The suction pipe of a hornet-catching drone rises at 10° from the machine and must point at 40° towards the nest. This part makes the turn.

Interfaces:
- A pipe of 32 mm outside and 30 mm bore butts against each end.
- A sleeve is glued over each joint. Its elbow end has a 33.6 mm bore for 30.5 mm, and the pipe's end face lies 30 mm inside it. The sleeve's end is 38 mm across and needs a stop.

Requirements:
- Hornets and soft comb up to 20 mm across must pass without lodging.
- A hard landing bends the elbow with 6 N m.
- Outdoor use in sun.
- Ten a year.

The turn is 30°. I give it a centreline radius of 150 mm, five times the bore, so that comb slides round instead of striking a wall. The bore stays 30 mm throughout and meets both pipes flush.

A printed part can have this radius and both joint ends in one piece without a mould, and ASA stands the sun. The curved body is 38 mm outside. At each end it steps down to a straight land, 33.2 mm across and 30 mm long. The land fits the sleeve with 0.2 mm all round for epoxy, and the 2.4 mm step is the sleeve's stop, level with its outside.

The land's root is the weakest section: 6 N m over 1,200 mm³ is 5 MPa. That is low enough to pull across printed layers, so the elbow can be printed standing on one land. The step above that land then juts 2.4 mm over air all round: it needs a ring of support, 30 mm high from the bed, and is trimmed flat afterwards so that the sleeve seats on it.

The part in build123d (millimetres):

```python
"""Elbow."""

from build123d import *

SHELL = 1.6
ELBOW_ANGLE = 30
ELBOW_R = 150
PIPE = 32
PIPE_WALL = 1
PIPE_BORE = PIPE - 2 * PIPE_WALL
DUCT_WALL_D = PIPE_BORE + 2 * SHELL  # outside of the lands, whose bore is the pipe's
ELBOW_D, ELBOW_LAND = 38, 30
ELBOW_END = Pos(-ELBOW_R, 0, 0) * Rot(0, -ELBOW_ANGLE, 0) * Pos(ELBOW_R, 0, 0)


def sleeve(outside, bore, length):
    with BuildPart() as tube:
        with BuildSketch():
            Circle(outside / 2)
            Circle(bore / 2, mode=Mode.SUBTRACT)
        extrude(amount=length)
    return tube.part


with BuildPart() as elbow:
    with BuildSketch():
        Circle(ELBOW_D / 2)
        Circle(PIPE_BORE / 2, mode=Mode.SUBTRACT)
    revolve(axis=Axis((-ELBOW_R, 0, 0), (0, -1, 0)), revolution_arc=ELBOW_ANGLE)
    with Locations(Rot(180, 0, 0), ELBOW_END):
        add(sleeve(DUCT_WALL_D, PIPE_BORE, ELBOW_LAND))  # a land for each glued sleeve

result = elbow.part
```
